A guide roller in a hand controller's wrist is a plain 4 × 9 × 4 mm ball bearing whose outer ring rolls on the edge of a ring. It is laid into a pocket 5.8 mm wide, centred between the walls. Then a fixed pin is pushed in from one side. The pin's nose is only 2.38 mm across and 4 long, because it is ground off centre for adjustment. Behind the nose a 4.98 mm shoulder comes up to the bearing's face.

Fill the space between nose and bearing, and keep the turning outer ring off the pocket's far wall. The inner ring is 5.6 mm across. Radial load is 79 N at the drive's peak. The bearing must not come loose from this part while it is handled. Four in each product, so 120 a year.

Bore and seat must run true to each other, or the roller would wobble as the pin is set. So both are made in one chucking: turned and reamed from 303 stainless, then parted off.

The seat is 4.005 mm, a light press in the bearing, which is fitted at the bench and then stays on. The bore is 2.4 mm and slides on the nose with 0.02 to spare. A 0.3 mm chamfer at the pin's end guides the nose in. The wall is 0.8 mm, and 79 N on 2.4 × 3.9 mm is only 8 MPa.

A flange faces the far wall. At 5.5 mm across it touches the inner ring only. It is 0.8 mm thick, which leaves 0.1 mm of end play and keeps the outer ring at least 0.8 mm off the wall.

The seat is 3.9 mm long, 0.1 short of the bearing, so the pin's shoulder meets the inner ring and not the bush.

The model, in FreeCAD:

```python
"""Thrust bush."""

import FreeCAD as App
import Part
from FreeCAD import Vector

BEARINGS = {6805: (25, 37, 7), 6801: (12, 21, 5), 6800: (10, 19, 5), 624: (4, 13, 5), 684: (4, 9, 4)}
THRUST_BUSH_D, THRUST_BUSH_BORE, THRUST_FLANGE, THRUST_END_PLAY = 4.005, 2.4, 0.8, 0.1  # k5 in its bearing


def shoulder_of(number):
    return {6805: 28.6, 6801: 14.8, 6800: 12.8, 684: 5.5}[number]


def half_section(profile):
    """The section of a turned piece: corners (r, z) or (r, z, chamfer)."""
    corners = [Vector(p[0], 0, p[1]) for p in profile]
    points = []
    for i, p in enumerate(profile):
        corner = corners[i]
        if len(p) == 3:
            before = corners[i - 1] - corner
            after = corners[(i + 1) % len(corners)] - corner
            points.append(corner + before * (p[2] / before.Length))
            points.append(corner + after * (p[2] / after.Length))
        else:
            points.append(corner)
    return Part.Face(Part.makePolygon(points + points[:1]))


def turned(profile):
    return half_section(profile).revolve(Vector(0, 0, 0), Vector(0, 0, 1), 360)


def thrust_bush_profile():
    """The bearing stands on z = 0. The flange touches its inner ring only, and keeps the outer one off the pocket's wall."""
    bore, seat, flange, end = THRUST_BUSH_BORE / 2, THRUST_BUSH_D / 2, shoulder_of(684) / 2, BEARINGS[684][2] - THRUST_END_PLAY
    return [(bore, -THRUST_FLANGE), (flange, -THRUST_FLANGE), (flange, 0), (seat, 0), (seat, end, 0.2), (bore, end, 0.3)]


profile = thrust_bush_profile()

result = turned(profile)
Part.show(result)
```
